Fans in this server are lifted out by two fingers, one at each side of the fan's sheet-metal box. Please design the piece that each finger pulls on. Eight go into a server, so 16,000 a year.

Take the fan's centre as datum: x towards the box wall, y along the air, z up, in mm. The wall's inner face is at x 30.2; it is 1 thick and ends at z 32. It has two 2.6 mm holes at y ±5, z 26.5. Outside the wall, 0.8 is free before the next fan's share begins. The server's cover lies at z 33.

The fan ends at z 30. Its square flanges fill the box only beyond y ±24; between them is a round barrel of radius 29.75. Air at up to 55 °C blows through. The pull is 25 N at most for both fingers together. Technicians should find the piece at a glance.

Each finger pulls 12.5 N. The free corner between the fan's flanges and above its barrel gives a fingertip room, so the grip hangs there inside the wall: a plate 19 x 9.5 x 1.6 mm with a ledge along its top.

The ledge is 2 mm thick, from z 30.5 to 32.5, which leaves 0.5 mm to the fan and 0.5 mm to the cover. It reaches 6 mm in from the wall. At its root the stress is 12.5 x 4.4 / 12.7 = 4.3 MPa, little for PC-ABS V0, which is moulded in bright yellow so that it needs no label.

Screws would need more than the 0.8 mm outside the wall. Two moulded pegs of 2.5 mm pass through the holes instead and are heat-staked to heads 3.75 mm wide and only 0.5 mm high. The ledge has 0.6° of draft and the corners are rounded by 0.8 mm.

The part in CadQuery (millimetres):

```python
"""Grip.

The origin lies on the wall's inner face, level with the grip's top:
at x 30.2, y 0, z 32.5 from the fan's centre. The axes run the same way.
"""

import cadquery as cq

T, DRAFT = 1, 0.6
GRIP_PEGS = [(-5, -6), (5, -6)]

plate = (
    cq.Workplane("ZY", origin=(0, 0, -9.5 / 2))
    .placeSketch(cq.Sketch().rect(9.5, 19).vertices().fillet(0.8))
    .extrude(1.6)
)
ledge = (
    cq.Workplane("ZY", origin=(-1.6, 0, -1))
    .placeSketch(cq.Sketch().rect(2, 19).vertices().fillet(0.8))
    .extrude(6 - 1.6, taper=DRAFT)
)

# Pegs through 1 mm of sheet, with their heads
pegs = cq.Workplane("YZ").pushPoints(GRIP_PEGS).circle(2.5 / 2).extrude(T)
heads = (
    cq.Workplane("YZ", origin=(T, 0, 0))
    .pushPoints(GRIP_PEGS)
    .circle(1.5 * 2.5 / 2)
    .extrude(0.5)
)

result = plate.union(ledge).union(pegs).union(heads)
```
